- Main bending member of a cargo drone's detachable outer wing.
- Datum: inboard face of the root rib (x = 0); y aft of the root's leading edge.
- Ribs centred at x = 3, 263, 533, 863, 1,213 and 1,570 mm; the wing tip starts at 1,573. The ribs are cut to suit the spar and bonded to it.
- A 51.5 mm socket for the tube that joins the wing to the aircraft runs from the root to x = 539, its front at y = 169. That tube shares the bending up to there.
- Leads run ahead of y = 110. The aileron servo's lead crosses aft under the spar near x = 980 and, in the left wing, the satellite receiver's near x = 1,350.
- Clear height between the skins at y = 150: about 72 mm at the root and 53 at the tip.
- Load at 2.5 g: about 270 N m at x = 533, where the spar takes over alone, and about 170 N m at x = 730. It falls to nearly nothing at the tip.
- Low mass matters. -20 to +60 °C.
- 120 a year.

The spar's own share of the bending is greatest where the joining tube ends, so that section sizes it. A 20 x 40 x 1.5 mm box with rounded corners has a section modulus of about 1,680 mm³ and sees 270,000 / 1,680 = 160 MPa. 6061-T6 yields at about 240 MPa or more.

A constant 40 mm height fits even at the thin tip, so sawn box tube does the job with no taper to make. The 20 mm width fits between the leads and the socket.

The upright walls are underused in bending, so I drill them. There are 28 pairs of 25 mm holes at 35 mm pitch, which save about 110 g a spar. They lie on the neutral axis.

No holes fall between x = 233 and 718, where the load passes from the tube to the spar. At the first hole beyond, the reduced section still has about 1,490 mm³ and sees about 115 MPa.

The spar is 1,573 mm long and ends flush with the outer faces of the end ribs.

The model, in build123d:

```python
"""Outer spar.

The origin is the middle of the spar: 786.45 mm outboard of the root rib's inboard face, and 150 mm aft of the root's leading edge.
The constants for ribs and holes count x from the aircraft's centre line, where that face lies at 857.1.
"""

from build123d import *

BOND = 0.1  # glue line
PLY = 6
BOOM_X = 846
HANGER_BAY = 22
ROOT_X, TIP_X = BOOM_X - HANGER_BAY / 2, 2430
SPAR_W, SPAR_H, BOX_WALL, BOX_R = 20, 40, 1.5, 2
SPAR_HOLE, SPAR_HOLE_PITCH, SPAR_HOLES = 25, 35, ((990, 6), (1640, 4), (1895, 9), (2250, 9))  # lighten the outer spar: middle and count of each row
OUTER_RIB_X = (ROOT_X + HANGER_BAY + BOND + PLY / 2, 1120, 1390, 1720, 2070, TIP_X - PLY / 2)
OUTER_MID = (OUTER_RIB_X[0] + OUTER_RIB_X[-1]) / 2


def facing(at, way):
    """A place at a point, with its z along a direction."""
    return Plane(origin=at, z_dir=way).location


def box_section(width, height, wall=BOX_WALL):
    with BuildSketch() as section:
        RectangleRounded(width, height, BOX_R)
        RectangleRounded(width - 2 * wall, height - 2 * wall, BOX_R - wall, mode=Mode.SUBTRACT)
    return section.sketch


def wing_spar(length, *section):
    with BuildPart() as spar:
        extrude(Plane.YZ * box_section(*section), amount=length / 2, both=True)
    return spar.part


def outer_spar_holes():
    """(place on the outside, diameter)"""
    row = [x - OUTER_MID + SPAR_HOLE_PITCH * (k - (count - 1) / 2) for x, count in SPAR_HOLES for k in range(count)]
    return [(facing((x, s * SPAR_W / 2, 0), (0, s, 0)), SPAR_HOLE) for x in row for s in (1, -1)]


shell = wing_spar(OUTER_RIB_X[-1] - OUTER_RIB_X[0] + PLY, SPAR_W, SPAR_H)
holes = outer_spar_holes()
reach = 7

with BuildPart() as piece:
    add(shell)
    for place, diameter in holes:
        with Locations(place):
            Cylinder(diameter / 2, 2 * reach, mode=Mode.SUBTRACT)

result = piece.part
```
